The welded floor frame of a plasma etch module, which may weigh 700 kg, needs a cross-member at its rear that joins two side rails, two legs and two castors; 30 are needed a year, for a dry indoor bay. Measured from the floor and the module's centre plane, the side rails (50 × 50 mm tube, tops at 130 mm) butt against its front 260 mm to each side, the legs (50 mm wide, 100 mm deep) stand on it with their centres at 330 mm and their front faces in line with the side rails' ends, and the castor pads (50 mm wide, 80 mm deep) lie under it at 315 mm with their tops at 80 mm. A plate closes each end, and on an uneven floor two diagonal castors, whose wheels trail by 42 mm, may carry everything, 700 × 9.81 / 2 = 3.4 kN each.

The pads and the side rails' tops leave 50 mm of height, and the legs' feet are 100 mm deep, so I take 100 × 50 mm box section laid flat. It is S235, which welds easily, sawn to 710 mm so that its ends are flush with the legs' outer faces (2 × 330 + 50).

A castor's pad lies 55 mm outside its side rail and its wheel up to 42 mm further, which bends the rail with 3.4 kN × 97 mm = 330 N m. With a 3 mm wall the section modulus is about 14,500 mm³, so the stress is 23 MPa, far below the steel's 235 MPa.

End plates and welds make it a closed tube. A 4 mm vent in the middle of the underside lets the heated air out; without it, that air would blow through the last weld. The rail is powder-coated with the finished frame.

CAD program (CadQuery, mm):

```python
"""Rear rail, drawn on end: the origin is in the middle of one end, z runs along the rail, x is its depth and y is up in the module."""

import cadquery as cq

TUBE = 50
TUBE_WALL = 3
TUBE_R = 5
LEG_W = 100
LEG_X = 330
VENT_D = 4


def slab(w, l, r, length):
    return cq.Workplane("XY").rect(w, l).extrude(length).edges("|Z").fillet(r)


def box_section(w, h, length):
    bore = slab(w - 2 * TUBE_WALL, h - 2 * TUBE_WALL, TUBE_R - TUBE_WALL, length)
    return slab(w, h, TUBE_R, length).cut(bore)


def vent(h, z):
    return (
        cq.Workplane("XZ", origin=(0, -h / 2, z))
        .circle(VENT_D / 2)
        .extrude(-TUBE_WALL)
    )


result = box_section(LEG_W, TUBE, 2 * LEG_X + TUBE).cut(vent(TUBE, LEG_X + TUBE / 2))
```
